- Right-hand cover of the worm gearbox that lifts a toy robot's arm; 30,000 a year.
- Datum: the arm's lift axis; r rearward, u up, l leftward, mm. The other half meets it at l −2.
- Gear pins, 2 mm, end at l −9.9: (r 18.7, u 0) and (29.2, 0). The gears on them start at l 0 and −3.5; the second gear's rim passes 2.2 from the first pin's axis.
- Motor: 25 long, 20 high, 15 thick, its axis at u −10.8 in the joint plane, front at r 38.8.
- Arm pivot: a 6 mm nose ends at l −7.75, then a 9 mm washer and a screw head, 3.3 high together. Load up to 10 N.
- Other half: 1.9 mm dowel holes at (−12.2, 0), (40.2, 3.2); 2.6 mm screws at (15, 13), (12.5, −12.4), (58, 3).
- Chassis: 3 mm screw at r 17.5, l −22.5; boss top at u −18.
- A battery wall stands at l −11.8, behind r 38.7. Its top is at u 0, but at u 11.2 from r 62.5 to 70.5.

The battery wall sets the depth. The lid is a tray with its outer face at l −11.2, 0.6 mm clear of that wall, moulded in ABS 1.5 mm thick. Inside, that leaves just enough for half the motor, which ribs cradle with 0.15 mm over its flat side.

Each gear pin stands in a blind hole, 9.9 and 6.4 mm deep, with 1.2 mm of plastic behind it. The boss of the first pin rises past the joint to support its gear. It is cut away on one side, because the neighbouring gear's rim would run into it.

The arm's nose turns in a 6.2 mm hole, 2.4 mm long. Outside it, a recess 3.6 mm deep hides washer and screw head, so nothing stands out there. Two small dowels line up the halves before the screws go in. The rear screw's head reaches l −12.85, and passes over the battery wall with 0.55 mm to spare.

A 2 mm foot stands out to the side at u −18 and takes the chassis screw. The ribs round the drum and a sunk round panel carry no load.

The part in CadQuery (millimetres):

```python
"""Lift lid."""

from math import atan2, cos, degrees, radians, sin, tan
import cadquery as cq

DRAFT, LEAST_DRAFT = 0.7, 0.55
WALL = 1.5
FLANGE = 2.0
SEAT, SEAT_D = 1.1, 6.0  # under a sunk 3 x 7 screw, which then bites two diameters deep
BOSS_D = 6.0
CLEAR = {3: 3.2, 2.6: 2.8, 2.3: 2.5}
HEAD = {3: (5.7, 2.5), 2.6: (4.9, 2.15), 2.3: (4.4, 1.9)}
LEAD_IN = 0.3
MODULE, OUTPUT_MODULE = 0.5, 0.8
SHIFT = 0.4
BIG_TEETH, SMALL_TEETH = 32, 10
ARM_TEETH = 36
MOTOR_D, MOTOR_FLATS, MOTOR_LENGTH = 20, 15, 25
MOTOR_NOSE, MOTOR_TAIL = (6.1, 1.7), (9.8, 2)
TERMINAL = (7.6, 1.5)
LIFT_FOOT, FOOT_HEIGHT = (-31, 22.5), 49
PIN_D = 2
PIN_SPACING = MODULE * (BIG_TEETH + SMALL_TEETH) / 2
WORM_PITCH_D = 6
WORM_REACH = WORM_PITCH_D / 2 + MODULE * (BIG_TEETH / 2 - SHIFT)
WORM_OUT = 9.6
TIP_ROOM = MODULE * (BIG_TEETH / 2 + 1 - SHIFT) + 0.4  # what a 32-tooth wheel needs about its pin
BROWN_FACE = 1.5
GREY_START = 2
PIN_FOOT = -7.9
MOTOR_ROOM = MOTOR_FLATS / 2 + 0.15
LIFT_AXIS = (-48.5, 0, 67)
LIFT_SEAM, LID_FACE = -2, -11.2
LID_SEAT, WASHER_SEAT = LID_FACE + 0.5, LID_FACE + 3.6
DRUM_R = 14.5
LIFT_OUTPUT = (OUTPUT_MODULE * ((ARM_TEETH + SMALL_TEETH) / 2 + SHIFT), 0)
LIFT_BROWN = (LIFT_OUTPUT[0] + PIN_SPACING, 0)
LIFT_MOTOR = (LIFT_BROWN[0] + WORM_OUT, -WORM_REACH)
LIFT_PLAN = [(-DRUM_R, DRUM_R, DRUM_R), (-DRUM_R, -DRUM_R, DRUM_R), (20, -DRUM_R, 3), (36.5, -22.6, 3), (67.8, -22.6, 3), (67.8, 1, 3), (44, 1, 2), (34.5, DRUM_R, 4)]
LID_PANEL = ((4.5, 5.2), 9.6, 0.4)
LIFT_SCREWS = [(15, 13), (12.5, -12.4), (58, 3)]
SPIGOT_NOSE_D = 6
O = (0, 0)


def polar(r, angle, about=(0, 0)):
    return about[0] + r * cos(radians(angle)), about[1] + r * sin(radians(angle))


def bearing(a, b):
    return degrees(atan2(b[1] - a[1], b[0] - a[0]))


def box(x0, x1, y0, y1, r=0):
    return [(x0, y0, r), (x1, y0, r), (x1, y1, r), (x0, y1, r)]


def strip(a, b, width):
    """The corners of a bar from a to b."""
    way = bearing(a, b)
    return [(*polar(width / 2, way + turn, end), 0) for end, turn in ((a, 90), (a, -90), (b, -90), (b, 90))]


def outline(corners, inset=0.0, z=0.0):
    """A closed wire through counterclockwise corners (x, y, radius), moved in by inset."""
    points = [cq.Vector(x, y, 0) for x, y, _ in corners]
    turns = []
    for k, c in enumerate(corners):
        come = (points[k] - points[k - 1]).normalized()
        go = (points[(k + 1) % len(points)] - points[k]).normalized()
        turn = atan2(come.cross(go).z, come.dot(go))
        side = 1 if turn > 0 else -1
        inward = cq.Vector(-(come + go).y, (come + go).x, 0).normalized()
        corner = points[k] + inward * (inset / cos(turn / 2))
        r = max(c[2] - inset * side, 0.05) if c[2] else 0
        leg, bulge = r * tan(abs(turn) / 2), r * (1 / cos(turn / 2) - 1) * side
        turns.append((corner - come * leg, corner + inward * bulge, corner + go * leg, r))
    sketch = cq.Workplane("XY", origin=(0, 0, z)).moveTo(turns[0][0].x, turns[0][0].y)
    for (_, middle, end, r), following in zip(turns, turns[1:] + turns[:1]):
        if r:
            sketch = sketch.threePointArc((middle.x, middle.y), (end.x, end.y))
        if (following[0] - end).Length > 1e-6:
            sketch = sketch.lineTo(following[0].x, following[0].y)
    return sketch.close()


def lofted(*sketches):
    return cq.Workplane(obj=cq.Solid.makeLoft([s.val() for s in sketches], True))


def prism(corners, z0, z1, draft=DRAFT, inset=0.0):
    """An outline drawn from z0 to z1, narrowing toward z1 by the draft."""
    start = outline(corners, inset, z0)
    if not draft:
        return start.extrude(z1 - z0)
    return lofted(start, outline(corners, inset + abs(z1 - z0) * tan(radians(draft)), z1))


def pin(at, d, z0, z1, draft=DRAFT, end_d=None):
    """A round boss or hole from z0 to z1, narrowing toward z1 by the draft or to end_d."""
    length = abs(z1 - z0)
    base, way = cq.Vector(at[0], at[1], z0), cq.Vector(0, 0, 1 if z1 > z0 else -1)
    end_d = d - 2 * length * tan(radians(draft)) if end_d is None else end_d
    if end_d == d:
        return cq.Workplane(obj=cq.Solid.makeCylinder(d / 2, length, base, way))
    return cq.Workplane(obj=cq.Solid.makeCone(d / 2, end_d / 2, length, base, way))


def hole(at, d, z0, z1):
    """A hole down from z0 to z1 with a lead-in at its mouth z0."""
    profile = [(0, z0), (d / 2 + LEAD_IN, z0), (d / 2, z0 - LEAD_IN), (d / 2, z1), (0, z1)]
    return cq.Workplane("XZ", origin=(at[0], at[1], 0)).polyline(profile).close().revolve(360, (0, 0), (0, 1))


def screw_seat(at, y0, y1):
    """The recess for a screw's head in a flange, between heights y0 and y1; it is open toward -z, where the mould leaves."""
    (x, z), r = at, SEAT_D / 2
    return (
        cq.Workplane("XZ", origin=(x, y0, z))
        .polyline([(-r, r), (-r - 0.1, -6), (r + 0.1, -6), (r, r)])
        .close()
        .extrude(y0 - y1)
        .edges("|Y and >Z")
        .fillet(r - 0.05)
        .rotate((x, y0, z), (x + 1, y0, z), -LEAST_DRAFT)
    )


def pin_seat(body, at, floor, top, foot, wheel=None):
    """A boss on a case's floor with a blind hole for a gear pin. wheel: the axis of a gear that passes the boss, and how far down the boss is relieved for it."""
    boss = pin(at, PIN_D + 2.3, top, floor, -DRAFT)
    if wheel:
        boss = boss.cut(pin(wheel[0], 2 * TIP_ROOM, wheel[1], top, -DRAFT))
    return body.union(boss).cut(hole(at, PIN_D + 0.02, top, foot))


def lug(at, toward, d, z0, z1):
    """A screw boss outside a wall, tied to it."""
    wall = polar(d / 2 + 0.4, toward, at)
    return pin(at, d, z0, z1).union(prism(strip(at, wall, d - 1), z0, z1))


def along_x(d, x0, x1):
    """A cylinder on the motor's axis from x0 to x1."""
    return cq.Workplane("YZ", origin=(x0, LIFT_MOTOR[1], LIFT_SEAM)).circle(d / 2).extrude(x1 - x0)


FOOT = FOOT_HEIGHT - LIFT_AXIS[2]
FOOT_SCREW = (LIFT_FOOT[0] - LIFT_AXIS[0], -LIFT_FOOT[1])


def front_foot():
    x, z = FOOT_SCREW
    taper = (abs(z - LIFT_SEAM) - 2) * tan(radians(0.52))
    return (
        prism(box(x - 4.6, x + 4.6, FOOT - taper, FOOT + FLANGE + taper), LIFT_SEAM, z - 3.4, 0.52)
        .union(prism(box(x - 4, x + 4, FOOT + 1, -DRUM_R + 0.4), LIFT_SEAM, LIFT_SEAM - 3, 0))
        .union(prism(box(x + 2.2, x + 4.5, FOOT + 1, -DRUM_R + 0.4), LIFT_SEAM, LID_FACE + 0.8, LEAST_DRAFT))
    )


LIFT_DOWELS = [polar(DRUM_R - 2.3, 180), (40.2, 3.2)]

floor = LID_FACE + WALL
x, y = LIFT_MOTOR

# a tray from the seam to face, with screw bosses and the motor's cradle
lid = lofted(outline(LIFT_PLAN, 0, LIFT_SEAM), outline(LIFT_PLAN, 0.16, LID_FACE + 0.7), outline(LIFT_PLAN, 0.8, LID_FACE))
for angle in range(96, 265, 14):
    lid = lid.union(prism(strip(polar(DRUM_R - 1, angle), polar(DRUM_R + 0.4, angle), 2.4), LIFT_SEAM, LID_FACE + 1.8))
for at in LIFT_SCREWS[:2]:
    lid = lid.union(pin(at, BOSS_D, LIFT_SEAM, LID_SEAT))
lid = lid.union(lug(LIFT_SCREWS[2], -90, BOSS_D, LIFT_SEAM, LID_SEAT))

cavity = prism(LIFT_PLAN, LIFT_SEAM, floor, inset=WALL)
for at in LIFT_SCREWS:
    cavity = cavity.cut(pin(at, BOSS_D - 0.4, LIFT_SEAM, floor, -DRAFT))
lid = lid.cut(cavity)

for x0, x1, y1 in ((x - 1.4, x - 0.12, y + 4.6), (x + 9, x + 10.3, 0.2), (x + MOTOR_LENGTH + 0.12, x + MOTOR_LENGTH + 1.4, 0.2)):
    lid = lid.union(prism(box(x0, x1, -21.6, y1), floor, LIFT_SEAM, LEAST_DRAFT))

# The room of a motor that lies along +x, with its flats parallel to the seam
can = along_x(MOTOR_D + 0.2, x - 0.1, x + MOTOR_LENGTH + 0.1).intersect(
    prism(box(x - 1, x + 30, y - 12, y + 12), LIFT_SEAM - MOTOR_ROOM, LIFT_SEAM + MOTOR_ROOM, 0)
)
nose = along_x(MOTOR_NOSE[0] + 0.1, x - 3, x)
tail = along_x(MOTOR_TAIL[0] + 0.2, x + MOTOR_LENGTH, x + MOTOR_LENGTH + MOTOR_TAIL[1] + 0.2)
lid = lid.cut(can).cut(nose).cut(tail)

# The notch behind the motor's solder tags
tag_x, tag_y = x + MOTOR_LENGTH, y + TERMINAL[0]
lid = lid.cut(prism(box(tag_x - 0.2, tag_x + 6, tag_y - 2.1, tag_y + 2.1), LIFT_SEAM, LIFT_SEAM - 2, 0))

lid = lid.union(front_foot())
lid = lid.union(pin(O, 12.4, floor, WASHER_SEAT + 2.4))
for at in LIFT_DOWELS:
    lid = lid.union(pin(at, 3.6, LIFT_SEAM, floor, -DRAFT))
    lid = lid.union(pin(at, 1.8, LIFT_SEAM, LIFT_SEAM + 2.4, end_d=1.6))
lid = pin_seat(lid, LIFT_BROWN, floor, LIFT_SEAM - BROWN_FACE - 0.1, LIFT_SEAM + PIN_FOOT - 0.1)
lid = pin_seat(lid, LIFT_OUTPUT, floor, LIFT_SEAM + GREY_START - 0.1, LIFT_SEAM + PIN_FOOT - 0.1, (LIFT_BROWN, LIFT_SEAM - BROWN_FACE - 0.5))

lid = lid.cut(pin(LID_PANEL[0], LID_PANEL[1], LID_FACE, LID_FACE + LID_PANEL[2], 30))
lid = lid.cut(pin(O, 9.6, LID_FACE, WASHER_SEAT)).cut(hole(O, SPIGOT_NOSE_D + 0.2, WASHER_SEAT + 2.4, WASHER_SEAT))
for at in LIFT_SCREWS:
    lid = lid.cut(pin(at, CLEAR[2.6], LID_SEAT, LIFT_SEAM, -LEAST_DRAFT))
    lid = lid.cut(pin(at, HEAD[2.6][0] + 0.8, LID_FACE - 1, LID_SEAT, 0))
for slot_y in (y - 3, y + 3):
    lid = lid.cut(prism(box(x + 12, x + 22, slot_y - 0.9, slot_y + 0.9, 0.5), LID_FACE, floor, 0))

foot_hole = (
    cq.Workplane("XZ", origin=(FOOT_SCREW[0], FOOT + FLANGE + 1, FOOT_SCREW[1]))
    .circle(CLEAR[3] / 2)
    .extrude(FLANGE + 2)
)
lid = lid.cut(foot_hole).cut(screw_seat(FOOT_SCREW, FOOT + SEAT, FOOT + FLANGE + 0.4))

result = lid
```
